Please design the cross shaft that swings both arms of a toy robot.

Datum is the robot's middle. The driving rocker sits on the shaft from 11 to 23 mm on the right. At each end a clutch hub takes the shaft up to a floor 57.5 mm from the middle and grips its last 7 mm. The bores of rocker and hubs will follow your section. But the hubs' sleeves are only 5.25 mm across outside and need 0.8 mm of wall, and the gear case has a 4.2 mm hole to pass through.

Each clutch slips at 0.15 N m, and the shaft never carries more than that to either side. The arms' weight rests on other parts. The shaft is slid through the rocker first, then the hubs are pressed on by hand press. Both arms must stay in step within a degree or two. Quantity is 60,000 a year, for indoor use.

Torque has to pass at three places along one shaft. A round bar would need flats or knurls at each of them. Hexagon bar drives everywhere as it comes, so this is S235 hexagon, sawn to 115 mm to meet both hub floors.

The sleeves set the size. At 3 mm across flats the bar is 3.46 mm over its corners, which leaves 0.9 mm of wall in the hub and clears the 4.2 mm hole.

At 0.15 N m the torsional stress is 150 / (0.188 × 3³) = 30 MPa, which is little for mild steel. Stiffness matters more. The longer free stretch, to the left hub, is about 62 mm and twists by 0.7° at clutch slip, so the arms stay in step.

Both ends are ground to a 0.45 mm lead-in, so that they find the hexagonal sockets and do not shave them in the press. There is no left or right end.

CAD program (FreeCAD, mm):

```python
"""Shoulder shaft. It runs along z from one end, at z = 0; the robot's middle is at z = 57.5."""

import math
import FreeCAD as App
import Part
from FreeCAD import Vector

SHOULDER_AF = 3
SHOULDER_SHAFT_L = 115
SHOULDER_LEAD = 0.45
SHOULDER_CORNER = SHOULDER_AF / math.sqrt(3)
SHAFT_LEAD = 0.3


def steel_pin(d, length, lead=SHAFT_LEAD):
    pin = Part.makeCylinder(d / 2, length)
    return pin.makeChamfer(lead, [e for e in pin.Edges if isinstance(e.Curve, Part.Circle)])


corners = [
    Vector(SHOULDER_CORNER * math.cos(math.radians(60 * i)), SHOULDER_CORNER * math.sin(math.radians(60 * i)), 0)
    for i in range(6)
]
hexagon = Part.Face(Part.makePolygon(corners + [corners[0]]))
shaft = hexagon.extrude(Vector(0, 0, SHOULDER_SHAFT_L))
shaft = shaft.common(steel_pin(2 * SHOULDER_CORNER + 0.04, SHOULDER_SHAFT_L, SHOULDER_LEAD + 0.02))

result = shaft.removeSplitter()
Part.show(result)
```
